- The part closes the rear of an air cylinder and is the piston's stop when it retracts.
- Datum: the body's rear face, depths measured inward. The seat is 42 mm across with a shoulder at 8 mm; the bore beyond is 40 mm.
- A 42 x 1.75 retaining ring behind it has its inner face at 4.75 mm.
- An O-ring 41.5 x 1.2 waits in a body groove, 43.85 mm across, at 5.6 to 7.2 mm.
- The piston's bumper, 34 mm across, must stop at 10 mm. A 13 mm bolt head in its middle comes 0.6 mm past that plane if the bumper is ever squeezed flat to its hub.
- Air enters through the bore's wall at 10 mm and must stay free.
- Pressure 1.0 MPa; stops of about 6 kN. 8,000 a year.

This is a solid disc, turned from 6061-T6 bar and chromated; nothing slides on it, so it needs no hard coat.

- The rim is 41.9 mm across and 3.1 thick, which leaves 0.15 mm for the ring to spring in.
- The O-ring is already in the body when the cover goes in. A 30° lead on the front edge spreads it without cutting, and the rim then squeezes it by about a fifth.
- A hub 35 mm across and 2 mm high puts the stop at the right depth. It backs the whole bumper and leaves 2.5 mm all round for the air.
- A recess 16 mm across and 1.2 deep clears the bolt head by 0.6 mm even with the bumper squeezed flat to its hub.
- At the recess the cover is 3.9 mm thick. As a disc resting on its rim, it sees about 360 N·mm per mm in a 6 kN stop: 6 x 360/3.9² = 140 MPa, against a yield near 240.

The model, in FreeCAD:

```python
"""Head cover. z = 0 lies on the seat's shoulder, 8 mm inside the body's rear face, and z runs out toward that face."""

import math
import FreeCAD as App
import Part
from FreeCAD import Vector

EDGE = 0.3  # broken edges
TAN30 = math.tan(math.radians(30))
MOUTH_D = 42
RING_DEPTH = 3
RING_T = 1.75
RING_PLAY = 0.15  # lets a ring spring in at any tolerance; air pushes the cover out against it
COVER_DEPTH = RING_DEPTH + RING_T + RING_PLAY  # the cover's outer face, from the body's rear face
REAR_SEAT = 8
COVER_D = MOUTH_D - 0.1  # centres the cover; 0.05 or more of play is left after the body is anodised
COVER_LEAD = 0.4  # 30 degree lead-in for the O-ring
HUB_D = 35  # the stop face; leaves a ring of room at the air passage
HEAD_COVER_T = REAR_SEAT - COVER_DEPTH
HEAD_HUB_H, HEAD_RECESS_D, HEAD_RECESS_DEEP = 2, 16, 1.2  # clears the piston bolt


def half_section(*points):
    """A turned piece's outline, as (diameter, z) corners."""
    corners = [Vector(d / 2, 0, z) for d, z in points]
    return Part.Face(Part.makePolygon(corners + corners[:1]))


floor = HEAD_RECESS_DEEP - HEAD_HUB_H
section = half_section((0, floor), (HEAD_RECESS_D, floor), (HEAD_RECESS_D, -HEAD_HUB_H),
                       (HUB_D - 2 * EDGE, -HEAD_HUB_H), (HUB_D, -HEAD_HUB_H + EDGE), (HUB_D, 0),
                       (COVER_D - 2 * COVER_LEAD, 0), (COVER_D, COVER_LEAD / TAN30),
                       (COVER_D, HEAD_COVER_T - EDGE), (COVER_D - 2 * EDGE, HEAD_COVER_T), (0, HEAD_COVER_T))
cover = section.revolve(Vector(0, 0, 0), Vector(0, 0, 1), 360)

result = cover
Part.show(result)
```
